A large plastic side panel on a patrol vehicle is held at its rear by one recessed screw, reached from outside. The panel grows and shrinks with heat. This piece links the panel to the steel stay behind it. x is forward from midway between the axles, y to the left from the vehicle's middle, z up from the floor.

- Panel: ABS 4 thick, with a hole of 21 at x = −697, z = 512. Its outer face there is at y of about 547 and curves both ways.
- Stay: a flat end 25 square at y = 485, with an M6 thread in its middle.
- Screw: shoulder 8 across and 10 long, head 13, with a washer 17 across and 3 thick, of steel with a bonded EPDM face towards the well's floor.
- The panel must be free to move 3 each way along x.
- A push of 250 N on the panel here goes into the stay.
- Rain, black surroundings. 60 a year.

The screw has to be tight while the panel stays free. The floor of the well is 7 thick, and with the washer's 3 that equals the shoulder's length. A printed floor can come out 0.2 or 0.3 too thick, and the washer's rubber face takes that up. The screw therefore locks on the stay and only keeps the panel in place. A slot of 15 × 10 round the 8 shoulder gives 3.5 of travel each way.

The cup is 30 × 24 with walls of 2.5, so the washer can travel inside it. Its section of about 200 mm² carries 250 N at 1.3 MPa.

At the panel, a spigot of 20.5 centres the well in the hole, and a flange of 46 is bonded behind it. Its mouth of 18 lets the washer through. The flange follows the panel's double curve, which suits powder printing in PA12. It is painted black.

The part in CadQuery (millimetres):

```python
"""Left rear wing well."""

import math
import cadquery as cq

AXLE_X = 675
AXLE_Z = 230
TYRE_D = 460
WALL = 4
LENS_T = 3
BOND = 0.18
ROOF_Z = 1100
CABIN = [
    (20, -860, 860, 452, 12, 9), (110, -885, 900, 476, 12, 9), (178, -900, 936, 498, 12, 9), (196, -902, 942, 498, 12, 9),
    (212, -903, 943, 474, 12, 9), (250, -904, 940, 478, 12, 9), (340, -890, 916, 494, 11, 10), (440, -868, 864, 502, 10, 11),
    (540, -832, 806, 496, 10, 8.5), (650, -762, 744, 482, 11, 6.3), (715, -706, 712, 471, 12, 5.6), (742, -678, 698, 466, 12, 5.4),
    (768, -720, 682, 462, 13, 5.3), (784, -720, 673, 460, 13, 5.2), (860, -716, 630, 449, 13, 4.7), (900, -708, 616, 441, 13, 4.4),
    (950, -658, 613, 429, 12, 4), (990, -610, 610, 413, 10.5, 3.6), (1010, -586, 606, 401, 9, 3.4), (1032, -556, 570, 383, 8, 3.4), (1062, -508, 514, 350, 7, 3.5),
    (1090, -446, 440, 302, 6, 3.7), (ROOF_Z, -318, 340, 264, 4.4, 4.4)]
CABIN_ROUND = (3.8, 2.3)  # how flat tail and nose are across
FRONT_WING = [(-90, 285, 200), (-25, 298, 200), (0, 308, 195), (25, 303, 190), (50, 311, 180), (75, 349, 180), (100, 374, 190), (125, 360, 200), (150, 320, 200), (180, 288, 200), (215, 275, 200), (270, 270, 200)]
REAR_WING = [(-90, 250, 200), (-25, 262, 200), (0, 274, 200), (25, 288, 180), (50, 334, 160), (72, 350, 160), (100, 368, 170), (125, 354, 190), (150, 316, 200), (180, 286, 200), (215, 275, 200), (270, 270, 200)]
WING_ROOT, WING_CREST_Y, WING_Y, WING_FULL, WING_BLEND = 190, 430, 568, 2.1, 80
LIP_Y, LIP_BLEND, LIP_DRAFT = 554, 12, 5
WING_SCREWS = {"front": (540, 512), "rear": (-697, 512)}
WING_STAY_Y = 485
WELL_HOLE = 21
WELL_BORE = 18
WELL_FLANGE = 46
WELL_FLOOR = 7
WELL_CUP = (30, 24)
WELL_WALL = 2.5
WELL_SLOT = (15, 10)


def faired(rows):
    """A fair curve guided by the rows, as a function of their first column."""
    for _ in range(6):
        rows = [rows[0], *(tuple(u + (v - u) * t for u, v in zip(a, b)) for a, b in zip(rows, rows[1:]) for t in (0.25, 0.75)), rows[-1]]
    keys = [r[0] for r in rows]

    def at(key):
        k = next((i for i, limit in enumerate(keys) if limit > key), len(keys))
        k = min(max(k, 1), len(keys) - 1)
        t = (key - keys[k - 1]) / (keys[k] - keys[k - 1])
        return [u + (v - u) * t for u, v in zip(rows[k - 1][1:], rows[k][1:])]
    return at


cabin_lines, front_crest, rear_crest = map(faired, (CABIN, FRONT_WING, REAR_WING))


def blend(a, b, radius):
    """The nearer of two surfaces, with a fillet between them."""
    return min(a, b) - max(radius - abs(a - b), 0) ** 3 / (6 * radius ** 2)


def off_waterline(x, y, line, across):
    tail, nose, half, *square = line
    reach, p, q = (nose, square[1], across[1]) if x > 0 else (tail, square[0], across[0])
    u, v = max(x / reach, 1e-6), max(abs(y) / half, 1e-6)
    level = u ** p + v ** q
    return level * math.log(level) / math.hypot(p * u ** (p - 1) / reach, q * v ** (q - 1) / half)


def cabin(x, y, z):
    return max(off_waterline(x, y, cabin_lines(min(z, ROOF_Z)), CABIN_ROUND), z - ROOF_Z)


def body(x, y, z):
    """How far a point lies outside the body: the cabin, blended into the four wings, with a flat lip at the arches."""
    along, up, out = abs(x) - AXLE_X, z - AXLE_Z, abs(y) - WING_CREST_Y
    crest, inboard = (front_crest if x > 0 else rear_crest)((math.degrees(math.atan2(up, along)) + 90) % 360 - 90)
    u = max(math.hypot(along, up) - WING_ROOT, 0) / (crest - WING_ROOT)
    v = out / (WING_Y - WING_CREST_Y) if out > 0 else -out / inboard
    wing = ((u ** WING_FULL + v ** WING_FULL) ** (1 / WING_FULL) - 1) * (crest - WING_ROOT)
    lip = LIP_Y - min(math.hypot(along, up) - TYRE_D / 2, 200) * math.tan(math.radians(LIP_DRAFT))
    return -blend(-blend(cabin(x, y, z), wing, WING_BLEND), lip - abs(y), LIP_BLEND)


def meet(form, start, way, reach=1200):
    """Where a line from inside the form comes out of it."""
    (x, y, z), (a, b, c) = start.toTuple(), way.normalized().toTuple()
    near, far = 0, reach
    for _ in range(22):
        t = (near + far) / 2
        near, far = (t, far) if form(x + a * t, y + b * t, z + c * t) <= 0 else (near, t)
    return cq.Vector(x + a * t, y + b * t, z + c * t)


def normal(form, p):
    x, y, z, e = *p.toTuple(), 0.05
    return cq.Vector(form(x + e, y, z) - form(x - e, y, z), form(x, y + e, z) - form(x, y - e, z), form(x, y, z + e) - form(x, y, z - e)).normalized()


def flattened(section, across):
    """The section with its wall kept in the plane square to 'across'."""
    flat = []
    for p, n in section:
        m = n - across * n.dot(across)
        flat.append((p, m * (1 / m.dot(n))))
    return flat


def stations(form, plane, along, up):
    """Parallel sections of a form, seen square to a plane that lies inside it."""
    sections = []
    for u in along:
        points = [meet(form, plane.toWorldCoords((u, v)), plane.zDir) for v in up]
        sections.append([(p, normal(form, p)) for p in points])
    return [flattened(sections[0], plane.xDir), *sections[1:-1], flattened(sections[-1], plane.xDir)]


def steps(first, last, count):
    return [first + (last - first) * k / count for k in range(count + 1)]


def curve(section, depth):
    """The section's curve at a depth under the skin."""
    points = [p - n * depth for p, n in section]
    return cq.Edge.makeSpline(points, parameters=list(range(len(points))))


def layer(sections, outer, inner):
    """The wall between two depths under the skin."""
    wires = []
    for section in sections:
        a, b = curve(section, outer), curve(section, inner)
        wires.append(cq.Wire.assembleEdges([
            a,
            cq.Edge.makeLine(a.endPoint(), b.endPoint()),
            b,
            cq.Edge.makeLine(b.startPoint(), a.startPoint()),
        ]))
    return cq.Workplane(obj=cq.Solid.makeLoft(wires))


def patch(form, start, way, length, width, under=25):
    """Sections of the skin round the point where a line comes out of it."""
    p = meet(form, start, way)
    n = normal(form, p)
    along = cq.Vector(1, 0, 0)
    plane = cq.Plane(origin=p - n * under, xDir=along - n * n.dot(along), normal=n)
    return stations(form, plane, steps(-length / 2, length / 2, max(6, round(length / 14))), steps(-width / 2, width / 2, max(6, round(width / 12))))


GLAZED = (WALL + BOND, WALL + BOND + LENS_T)  # depths of what is bonded behind a panel


def screw_well(at, floor, form=body):
    """A cup behind a panel's hole, centred in it by a spigot. Its slotted floor lies on a stay, and slides as the panel grows."""
    lines = patch(form, cq.Vector(at[0], 0, at[1]), cq.Vector(0, -1, 0), 84, 84)
    axis = cq.Workplane("XZ", origin=(at[0], -floor, at[1]))

    cup = axis.slot2D(*WELL_CUP).extrude(80)
    cup = cup.cut(axis.workplane(offset=WELL_FLOOR).slot2D(*(size - 2 * WELL_WALL for size in WELL_CUP)).extrude(90 - WELL_FLOOR))
    cup = cup.cut(layer(lines, -1, WALL + 1.5)).solids(">Y")

    flange = layer(lines, *GLAZED).intersect(axis.workplane(offset=-20).circle(WELL_FLANGE / 2).extrude(100))
    spigot = layer(lines, 1, WALL + 1).intersect(axis.circle(WELL_HOLE / 2 - 0.25).extrude(100))
    slot = axis.workplane(offset=-1).slot2D(*WELL_SLOT).extrude(WELL_FLOOR + 2)
    bore = axis.workplane(offset=WELL_FLOOR + 1).circle(WELL_BORE / 2).extrude(90)

    return cup.union(flange).union(spigot).cut(slot).cut(bore)


def make_right_rear_wing_well():
    return screw_well(WING_SCREWS["rear"], WING_STAY_Y)


result = make_right_rear_wing_well().mirror("XZ")
```
